- Two of these clamp a truck's drive plate to the nut of a racking screw; 2,000 a year.
- Datum: front of the clamped stack, measured rearward.
- Stack: two 8 mm plates with 10.3 mm holes. Behind them the nut has a 10.2 mm bore from 16 to 64 mm, then M10 thread to 84 mm.
- In front, a plate from -98 to -90 mm has a 14.5 mm hole on the same axis. Nothing may stand out in front of it, and the key must come from there.
- An M5 set screw in the nut presses on the part at 58 mm.
- The rods lie 14 mm above the screw's axis; the nut's top edge is 27 mm above it.
- Load: 9 kN along the screw's axis, pulling the stack off the nut.
- Indoors, greased.

Worst case, the stack pries on the nut's top edge, 13 mm above the rods. Then 9 kN x 27 / 13 = 18.7 kN, or 9.3 kN a rod. On the 58 mm2 stress area of an M10 thread that is about 160 MPa, which suits C45.

Each rod is turned in two diameters. The 10 mm shank passes the stack and enters the nut, with about 18 mm for the thread. It ends 2 mm short of the nut's rear. The 14 mm front part makes the shoulder that clamps the plates.

That front part is 96 mm long, so it reaches into the front plate's hole and brings the key socket to the operator's side, still 2 mm behind the plate's face. The socket is an 8 mm hexagon, 8 mm deep, over an 8.2 mm pilot drilled 12 mm deep, which gives the broach room for its chips.

The part in CadQuery (millimetres):

```python
"""Tie rod. Its shoulder clamps the two plates to the nut.

z runs rearward from the rod's front end; the brief's datum is the shoulder, at z = 96.
"""

import math

import cadquery as cq

THICK = 8
EDGE = 1
SLEEVE_END = 58
CAGE_SIDE_L = 90
CAGE_Y = SLEEVE_END + THICK
CAGE_BACK_Y = CAGE_Y + CAGE_SIDE_L
TIE_D = 14
TIE_Y = 60
TIE_L = 178
TIE_SHANK = 10
TIE_KEY, TIE_PILOT, TIE_PILOT_L = 8, 8.2, 12


def barrel(d, start, end):
    """A length of one diameter along z."""
    return cq.Workplane("XY", origin=(0, 0, start)).circle(d / 2).extrude(end - start)


key = cq.Workplane("XY").polygon(6, TIE_KEY / math.cos(math.pi / 6)).extrude(TIE_KEY)

rod = (
    barrel(TIE_D, 0, CAGE_BACK_Y - TIE_Y)
    .union(barrel(TIE_SHANK, 0, TIE_L))
    .faces("<Z or >Z")
    .edges()
    .chamfer(EDGE)
    .cut(barrel(TIE_PILOT, 0, TIE_PILOT_L))
    .cut(key)
)

result = rod
```
